A refillable bottle for a shower dispenser hangs neck down behind a cover, holds at least 350 ml, and must let its level be seen; 180,000 are wanted a year. From the neck's axis and rim, the cover leaves 43.4 mm of width, 31.2 mm to the front (30 mm behind the flange of its window) and 221.2 mm of height, and the frame behind stands 23 mm back, with a central keel and 6 mm bosses that come to 19 mm. Two springy arms, 39.8 mm apart and 14 mm high, are centred 153.5 mm above the rim, with noses 37.4 mm apart that point inward 2.3 to 2.9 mm in front of the axis; the bottle must rise 16 mm between them before it is pulled forward. The screw cap is made for a 28-400 neck and seals on its rim.

Extrusion blow moulding in HDPE gives a light, tough bottle, and without pigment the level shows through its 0.9 mm wall.

To reach the volume I fill the space: 42.8 mm wide, 52.3 mm deep and 220 mm high, with corners of 3 to 4 mm radius for the blown wall. By estimate it holds about 409 ml to the brim. A channel down the back, 7 mm wide at its floor, clears the keel and bosses by at least 0.4 mm.

The arms need a waist. It is 39.6 mm wide at the axis and steps in to 36.8 mm just in front, where the noses catch and keep the bottle from tipping forward. The waist is about 30 mm high, because the bottle has to rise 16 mm past arms that are 14 mm high.

The neck has one and a half turns of thread, half a turn more than the usual 28-400, and is 27.4 mm across it. Its inner wall follows the thread, as blowing makes it.

The part in FreeCAD (millimetres):

```python
"""Bottle. Holds 400 ml, filled to the foot of its neck"""

from math import radians, sin, tan
import FreeCAD as App
import Part
from FreeCAD import Vector

WALL = 1.8
PLAY = 0.2
WIDTH = 48
HEIGHT = 250
INSIDE_X = WIDTH / 2 - WALL
WEB = 2
SEAM = 27
LEDGE_X = INSIDE_X - 0.3
CLIP_X = LEDGE_X - WEB
CLIP_Y = 180
CLIP_W = 14
CLIP_Z = SEAM + 1.5
GROMMET_Y = 7.5
GROMMET_H = 5
FLANGE_T = 1.5
SOCKET_STEP = GROMMET_Y + GROMMET_H + PLAY
INLET_Y = SOCKET_STEP + FLANGE_T
NECK_D, THREAD_D, THREAD_PITCH, NECK_H, THREAD_START = 25, 27.4, 4.23, 10.2, 2.2
FLANK, NECK_TURNS = tan(radians(30)), 1.5
CAP_T = 1.6
SPIGOT_L = 9.5
GASKET_T = 1.5
GASKET_SQUEEZE = 0.3
CAP_Y = INLET_Y + SPIGOT_L
RIM = CAP_T + GASKET_T - GASKET_SQUEEZE  # of the bottle, above the cap's underside
BOTTLE_W, BOTTLE_BACK, BOTTLE_FRONT, BOTTLE_TOP = 42.8, 4.2, 56.5, 246.5
BOTTLE_WALL, BOTTLE_R, SHOULDER = 0.9, 4, 3
CHANNEL_W, CHANNEL_DEPTH = 7, 4.2
UNPLUG = 16  # lifted so far, the bottle can be drawn forward
WAIST_X, WAIST_STEP, WAIST_RAMP = CLIP_X - 0.1, 1.4, 4


def thread_ridge(root, crest, start, turns, tip=0.5):
    """A right-handed ridge with 30 degree flanks, that starts on +x at that height. tip: half the width of its crest."""
    foot = root + (0.3 if root > crest else -0.3)
    half = tip + abs(crest - foot) * FLANK
    path = Part.makeHelix(THREAD_PITCH, turns * THREAD_PITCH, root)
    path.translate(Vector(0, 0, start))
    profile = Part.makePolygon([
        Vector(foot, 0, start - half), Vector(crest, 0, start - tip), Vector(crest, 0, start + tip),
        Vector(foot, 0, start + half), Vector(foot, 0, start - half),
    ])
    return Part.Wire(path.Edges).makePipeShell([profile], True, True)


def rounded(corners, shrink=0):
    """A closed wire around corners, each a point and a radius. shrink: how far the sides of a convex one move inward."""
    points = [point for point, _ in corners]
    bends = []
    for i, (corner, radius) in enumerate(corners):
        before = (points[i - 1] - corner).normalize()
        after = (points[(i + 1) % len(points)] - corner).normalize()
        inward = (before + after).normalize()
        half = before.getAngle(after) / 2
        corner = corner + inward * (shrink / sin(half))
        if radius:
            radius -= shrink
        reach = radius / tan(half)
        bends.append((radius, corner + before * reach, corner + inward * (radius / sin(half) - radius),
                      corner + after * reach))
    edges = []
    for i, (radius, first, middle, last) in enumerate(bends):
        if radius:
            edges.append(Part.Arc(first, middle, last).toShape())
        edges.append(Part.LineSegment(last, bends[(i + 1) % len(bends)][1]).toShape())
    return Part.Wire(edges)


def bottle_form(inset):
    """The bottle's outside, or with an inset the room inside it. z = 0 is the rim of the neck."""
    half, top, neck = BOTTLE_W / 2 - inset, BOTTLE_TOP - CAP_Y - RIM - inset, NECK_D / 2 - inset
    back, front, low = SEAM - BOTTLE_BACK - inset, BOTTLE_FRONT - SEAM - inset, NECK_H + inset
    outline = [
        (Vector(x, 0, z), BOTTLE_R - inset)
        for x, z in [(-neck - 2, low), (neck + 2, low), (half, low + SHOULDER), (half, top), (-half, top),
                     (-half, low + SHOULDER)]
    ]
    halves = []
    for y in (-front, back):
        end_face = rounded(outline, abs(y) * tan(radians(1)))
        end_face.translate(Vector(0, y, 0))
        halves.append(Part.makeLoft([rounded(outline), end_face], True, True))
    form = halves[0].fuse(halves[1])
    rims = [e for e in form.Edges if e.CenterOfMass.y < -front + 0.01 or e.CenterOfMass.y > back - 0.01]
    form = form.makeFillet(BOTTLE_R - 1 - inset, rims)

    # channel that clears the chassis's keel and bosses
    floor, side, mouth = back - CHANNEL_DEPTH, (CHANNEL_W + inset) / 2, (CHANNEL_W + inset) / 2 + CHANNEL_DEPTH
    channel = rounded([
        (Vector(-side, floor, 0), 2 + inset),
        (Vector(side, floor, 0), 2 + inset),
        (Vector(mouth, back, 0), BOTTLE_R - inset),
        (Vector(half, back + 0.5, 0), 0),
        (Vector(-half, back + 0.5, 0), 0),
        (Vector(-mouth, back, 0), BOTTLE_R - inset),
    ])
    form = form.cut(Part.Face(channel).extrude(Vector(0, 0, HEIGHT)))

    # waist for the chassis's arms, with a step for their noses, and long enough to unplug the bottle
    start, end = (y - CAP_Y - RIM for y in (CLIP_Y - CLIP_W / 2 - UNPLUG + 0.3, CLIP_Y + CLIP_W / 2))
    x, step, fall = WAIST_X - inset, SEAM - CLIP_Z + 0.6 + inset / 2, SEAM * tan(radians(1))
    section = [
        (x - 8, back + 1, 0),
        (x - fall, back, BOTTLE_R - inset),
        (x, 0, 0),
        (x, step, 0),
        (x - WAIST_STEP, step - 0.8, 0),
        (x - WAIST_STEP - fall, -front, BOTTLE_R - inset),
        (x - 8, -front - 1, 0),
        (WIDTH, -front - 1, 0),
        (WIDTH, back + 1, 0),
    ]
    places = ((start - WAIST_RAMP, WAIST_RAMP), (start - inset / 2, 0), (end + inset / 2, 0), (end + WAIST_RAMP, WAIST_RAMP))
    waist = Part.makeLoft(
        [rounded([(Vector(px + out, py, z), radius) for px, py, radius in section]) for z, out in places],
        True,
        True,
    )
    form = form.cut(waist).cut(waist.mirror(Vector(0, 0, 0), Vector(1, 0, 0)))

    return form.fuse(Part.makeCylinder(neck, low + SHOULDER))


outside, room = bottle_form(0), bottle_form(BOTTLE_WALL)
bottle = (
    outside
    .fuse(thread_ridge(NECK_D / 2, THREAD_D / 2, THREAD_START, NECK_TURNS))
    .cut(room)
    # the blown wall follows the thread
    .cut(thread_ridge(NECK_D / 2 - BOTTLE_WALL, NECK_D / 2 - PLAY, THREAD_START, NECK_TURNS, 0.2))
)

result = bottle
Part.show(result)
```
